The pan closes the belly of a flooded pool cleaner, leads dirt to two intakes and spreads wash water over the floor.

Datum: floor below the middle, x across, y rearward, z up. The deck's underside is at z 43; stay above z 15.
- Deck pilots for 3.5 × 13 screws: x ±140, y ±86; x ±40, y 86; x ±53, y −60 and −34.
- Under the deck hang ribs 2.2 thick, down to z 28: along x ±42 from y −31 to 75, and across between them at y 74. Bosses 7 across reach down to z 33 at x ±42, y ±30; x ±25, y −61; x −13 and 20, y 74 and 92. Clear them all.
- Deck openings 60.6 × 34.6 at x ±97, y −6. Each takes a spout, 56 × 30 inside, up to z 53.
- Wash water arrives through an 11 mm hole at x 0, y −47; spread it over 280 mm.
- Two rollers, 32 × 9, at x ±165, y 0, z 23, on 6 mm sleeves 10 long with 3.5 × 22 screws from outside. Hauling out may put 125 N on each.
- Sides meet the pods at x 198.5. Beyond x 161 the wheels leave only y ±75, narrowing to ±66 at x 198; the brushes' tunnels start at y ±140.

Sun, chlorine. 20,000 yearly.

Everything here opens up or down, which suits one ASA moulding: a tray 24 deep with 2.4 mm walls. Only the rollers' cross holes need slides.

The intakes widen to about 73 × 47 at the belly, to gather dirt from a larger patch than the port.

Wash water runs in a channel 280 × 13, open to the deck, which forms its roof. Twelve 2.5 mm holes spread it. The four screws at y −60 and −34 stand right beside the channel and hold it shut against the pressure.

All ten screws sit in wells, with 3 mm of plastic under the head and 10 mm of thread in the deck.

Each roller has 0.5 mm of play per side at its sleeve and 0.33 at its top, as the bay's draft narrows it upward. Its screw is held on both sides of the bay, so the 125 N does not hang on a cantilever; that load is still to be tested. Four 5 mm holes drain the tray.

The model, in CadQuery:

```python
"""Bottom pan. Its intakes widen toward the belly."""

from math import cos, hypot, radians, sin, tan
import cadquery as cq

WALL, THIN, DRAFT, SLIGHT = 3, 2.4, 1, 0.6
BOSS, PILOT, CLEAR = 7, 2.8, 3.9  # for 3.5 screws
HULL = 164
SEAM = 94
DECK = 43
BELLY = 19
FLOOR = DECK + WALL
POD, POD_END, POD_CROWN, POD_STATIONS = 199, 88, 3, (-130, -65, 0, 65, 130)
PAN_END, PAN_R, PAN_DRAFT = 100, 16, 3
PAN_EDGE_SCREWS, PAN_WELL_D = [(-140, -86), (140, -86), *[(x, 86) for x in (-140, -40, 40, 140)]], 8.4  # driven from below
PAN_DRAINS = [(x, y) for x in (-90, 90) for y in (-68, 68)]
ROLLER_X, ROLLER_Z, ROLLER_D, ROLLER_W = 165, 23, 32, 9
ROLLER_PLAY = 0.55
ROLLER_SEAT = ROLLER_X + ROLLER_W / 2 + ROLLER_PLAY + THIN
SPRAY_Y, SPRAY_HALF, SPRAY_W, SPRAY_JETS, JET_D = -47, 140, 13, 12, 2.5
SPRAY_SCREWS = [(x, SPRAY_Y + y) for x in (-53, 53) for y in (-13, 13)]  # they hold the jets' channel shut against the deck
WELL_X = (54, 140)
SPOUT_TOP = FLOOR + 7
PORT_W = 56
PORT_L = 30
INTAKE_X = sum(WELL_X) / 2
INTAKE_Y = -6
FAR = 400


def lean(height, angle=DRAFT):
    return height * tan(radians(angle))


def both_sides(half):
    """The corners of an outline and of their mirror image in x."""
    return [*half, *[(-x, y) for x, y in reversed(half)]]


def oblong(width, length, r, z=0, grow=0):
    """A rounded rectangle at height z."""
    s = cq.Sketch().rect(width + 2 * grow, length + 2 * grow).vertices().fillet(r + grow)
    return s.moved(cq.Location(cq.Vector(0, 0, z)))


def arch(half, foot, crest, r):
    """An upright profile, slightly wider at its foot and rounded at its crest."""
    corners = both_sides([(half + 0.2, foot), (half, crest)])
    return cq.Sketch().polygon([*corners, corners[0]]).vertices(">Y").fillet(r)


def pegs(places, d, start, end):
    """Round bosses or holes, d across at start, narrowing upward by DRAFT."""
    length = end - start
    cone = cq.Solid.makeCone(d / 2, d / 2 - lean(length), length)
    return cq.Workplane(origin=(0, 0, start)).pushPoints(places).eachpoint(lambda loc: cone.moved(loc), True)


def drill(places, d, start, end):
    return cq.Workplane(origin=(0, 0, start)).pushPoints(places).circle(d / 2).extrude(end - start)


def pod_side(y, z, inset):
    """Half the width over the pods. Their wall is thickest at the seam, as it is drafted both ways."""
    height = abs(z - SEAM)
    return POD - POD_CROWN * (y / POD_END) ** 2 - lean(height, SLIGHT) - inset * (1.6 - height / 120)


def belly(inset):
    """Both pods below the seam, rounding under to the pan's floor."""
    sections, r, top, low = [], PAN_R - inset, SEAM + 1, BELLY + inset - 0.5
    for y in POD_STATIONS:
        side = pod_side(y, low + r, inset)
        middle = (side - r + r * cos(radians(45)), low + r - r * sin(radians(45)))
        half = [(pod_side(y, SEAM, inset), top), (side, low + r), middle, (side - r, low)]
        a, b, c, d, e, f, g, h = both_sides(half)
        section = (
            cq.Workplane("XZ", origin=(0, y, 0))
            .moveTo(*a)
            .lineTo(*b)
            .threePointArc(c, d)
            .lineTo(*e)
            .threePointArc(f, g)
            .lineTo(*h)
            .close()
        )
        sections.append(section.val())
    return cq.Solid.makeLoft(sections)


PAN_SCREWS = [*PAN_EDGE_SCREWS, *SPRAY_SCREWS]


def pan_plan(inset, z):
    """The pan's outline at height z, with every side moved in by inset."""
    x, wide, end = HULL - 3 - inset, POD + 6 - inset, PAN_END - inset
    slope = (74.5 - 63.5) / (POD + 6 - (HULL - 3))
    shift = inset * (hypot(1, slope) - slope)
    near, far = 63.5 - shift, 74.5 - shift
    corners = both_sides([(x, -end), (x, -far), (wide, -near), (wide, near), (x, far), (x, end)])
    s = cq.Sketch().polygon([*corners, corners[0]]).vertices("<Y or >Y").fillet(12 - inset)
    return s.moved(cq.Location(cq.Vector(0, 0, z)))


def pan_body(inset):
    low = BELLY + inset
    return (
        cq.Workplane()
        .placeSketch(pan_plan(inset + lean(DECK - low, PAN_DRAFT), low), pan_plan(inset, DECK))
        .loft(ruled=True)
        .intersect(belly(inset))
    )


def roller_bay(grow, top):
    """The roller's pocket and the groove that leads to its screw, both open below."""
    pocket = (
        cq.Workplane(origin=(ROLLER_X, 0, BELLY - 1))
        .rect(ROLLER_W + 2 * ROLLER_PLAY + 2 * grow, ROLLER_D + 3 + 2 * grow)
        .extrude(top - BELLY + 1, taper=SLIGHT)
    )
    half, start = 4 + grow, ROLLER_SEAT - 1.5 * grow
    groove = (
        cq.Workplane("YZ", origin=(start, 0, 0))
        .placeSketch(arch(half, BELLY - 1, ROLLER_Z + 4 + grow, half - 0.3))
        .extrude(POD + 2 - start)
    )
    return pocket.union(groove).mirror("YZ", union=True)


def intake_funnel(grow):
    throat, flare = BELLY + 15, 9
    return (
        cq.Workplane(origin=(INTAKE_X, INTAKE_Y, 0))
        .placeSketch(
            oblong(PORT_W, PORT_L, 4, BELLY - 1, flare + grow / 4 + grow),
            oblong(PORT_W, PORT_L, 4, throat, grow),
            oblong(PORT_W, PORT_L, 4, SPOUT_TOP, grow - lean(SPOUT_TOP - throat)),
        )
        .loft(ruled=True)
        .mirror("YZ", union=True)
    )


# The rollers' screw holes
holes = (
    cq.Workplane("YZ", origin=(ROLLER_X, 0, ROLLER_Z))
    .circle(CLEAR / 2)
    .extrude(ROLLER_SEAT + 1 - ROLLER_X)
    .union(
        cq.Solid.makeCone(
            (PILOT + 0.1) / 2,
            (PILOT + 0.1) / 2 - lean(17, SLIGHT),
            17,
            cq.Vector(ROLLER_X, 0, ROLLER_Z),
            cq.Vector(-1, 0, 0),
        )
    )
    .mirror("YZ", union=True)
)
roller_boss = (
    cq.Workplane("YZ", origin=(ROLLER_X - 19, 0, 0))
    .placeSketch(arch(BOSS / 2, BELLY, ROLLER_Z + BOSS / 2, 3.2))
    .extrude(13)
    .mirror("YZ", union=True)
)
room = pan_body(THIN).cut(roller_bay(THIN, DECK - 0.3)).cut(roller_boss)

# The jets' channel
spray_height = DECK - BELLY - THIN
spray_wall = (
    cq.Workplane(origin=(0, SPRAY_Y, BELLY + THIN))
    .placeSketch(oblong(2 * SPRAY_HALF, SPRAY_W, 4, grow=2))
    .extrude(spray_height, taper=SLIGHT)
)
spray_channel = (
    cq.Workplane(origin=(0, SPRAY_Y, 0))
    .placeSketch(
        oblong(2 * SPRAY_HALF, SPRAY_W, 4, BELLY + THIN, -lean(spray_height, SLIGHT)),
        oblong(2 * SPRAY_HALF, SPRAY_W, 4, DECK),
    )
    .loft(ruled=True)
)
jets = (
    cq.Workplane(origin=(0, SPRAY_Y, BELLY))
    .rarray(2 * SPRAY_HALF / SPRAY_JETS, 1, SPRAY_JETS, 1)
    .circle(JET_D / 2)
    .extrude(THIN)
)

result = (
    pan_body(0)
    .cut(room)
    .union(intake_funnel(2))
    .cut(cq.Workplane().box(2 * FAR, FAR, BELLY, centered=(True, True, False)))
    .cut(intake_funnel(0))
    .union(spray_wall)
    .cut(spray_channel)
    .cut(jets)
    .cut(drill(PAN_DRAINS, 5, BELLY, BELLY + THIN))
    .union(pegs(PAN_SCREWS, PAN_WELL_D + 4, BELLY + THIN, DECK))
    .cut(pegs(PAN_SCREWS, PAN_WELL_D, BELLY, DECK - WALL))
    .cut(drill(PAN_SCREWS, CLEAR, BELLY, DECK))
    .cut(roller_bay(0, DECK - 0.3 - THIN))
    .cut(holes)
)
```
